The outer wall of a hen coop's nest box is a stack of three identical boards. At 5,000 coops a year that makes 15,000.

Take the nest floor's top as datum. The stack stands on it, and a tie bar crosses above at 288.5 mm. At each end the boards slide into an upright groove in the box's side plate. The grooves are 10.4 mm wide and 5 mm deep, and the plates' inner faces are 700 mm apart. The buyer assembles this by hand, so the boards must locate each other without fastenings.

Rain runs down the outside and must not get in at the joints. A 3 kg hen may lean on the middle with 30 N. Temperatures run from -20 to 45 °C.

Three boards in 288.5 mm give a cover of 94 mm each; with the top tongue the stack is 288 mm high. Each board has a 4 x 6 mm tongue on top and a groove below, 4.4 mm wide and 6.5 mm deep. With the groove facing down, water has to climb the tongue to get in between two boards. The boards also line each other up as they are stacked.

The lowest board has no tongue under it: it stands on the flat floor, which runs 5 mm out past its outer face, so water would creep in below. The buyer therefore seals the foot from outside once both side plates are on, with a 5 mm fillet of neutral-cure silicone on that strip of floor, from plate to plate. A bead in the 1 mm chamfer alone would be too thin, as the stack can lift 0.5 mm before it meets the tie bar. The fillet takes about 9 ml, and a small tube is packed with the coop.

They are extruded in rigid PVC, 10 mm thick, with hollow chambers between 1.5 mm skins, and sawn to 709 mm. That leaves 1 mm of end play in the grooves.

A hen's 30 N at mid-span gives about 5 MPa if one board takes it all, with a sag near 14 mm. The tongues spread the load over three boards, which brings the sag to about 5 mm.

The outer edges are chamfered 1 mm at the joints, and a shallow groove runs along the middle of the outer face.

CAD program (OpenSCAD, mm):

```openscad
// Nest end board.

$fn = 96;

HALF = 350;  // half the width of pen and house
T = 10;  // thickness of boards and sheet
PLAY = 0.2;  // play on each side of them
BOARD = 94;
FLUTE_W = 4;
FLUTE_DEEP = 1.5;
SEAM = 1;
TONGUE_W = 4;
TONGUE_H = 6;
SKIN = 1.5;
BOARD_PIN = 12;
PIN_ROOM = 8;
DADO = 5;
NEST_BOARD_L = 2 * (HALF + DADO) - 1;
eps = 0.01;

// A length of profile along x, about its middle.
module run(length) {
    rotate([90, 0, 90])
        linear_extrude(height = length, center = true)
            children();
}

// A rectangle in the profile of the board.
module bar(u0, u1, v0, v1) {
    translate([u0, v0])
        square([u1 - u0, v1 - v0]);
}

// Groove down, fluted face to -y. The lowest board is sealed to the floor along the foot of this face.
face = -T / 2;
flute = BOARD / 2;
inner = T / 2 - SKIN;
web = BOARD_PIN + PIN_ROOM / 2;

module section() {
    difference() {
        union() {
            difference() {
                union() {
                    polygon([
                        [face + SEAM, 0], [T / 2, 0], [T / 2, BOARD],
                        [face + SEAM, BOARD], [face, BOARD - SEAM], [face, SEAM],
                    ]);

                    // tongue and groove
                    bar(-TONGUE_W / 2, TONGUE_W / 2, BOARD - eps, BOARD + TONGUE_H);
                }
                bar(-TONGUE_W / 2 - PLAY, TONGUE_W / 2 + PLAY, -eps, TONGUE_H + 0.5);

                // chambers
                for (v = [[web - PIN_ROOM, web], [web + SKIN, 54], [54 + SKIN, BOARD - SKIN]])
                    bar(-inner, inner, v[0], v[1]);
            }

            // flute, with a skin behind it
            bar(face, -inner + FLUTE_DEEP, flute - FLUTE_W / 2 - SKIN, flute + FLUTE_W / 2 + SKIN);
        }
        bar(face - eps, face + FLUTE_DEEP, flute - FLUTE_W / 2, flute + FLUTE_W / 2);
    }
}

run(NEST_BOARD_L) section();
```
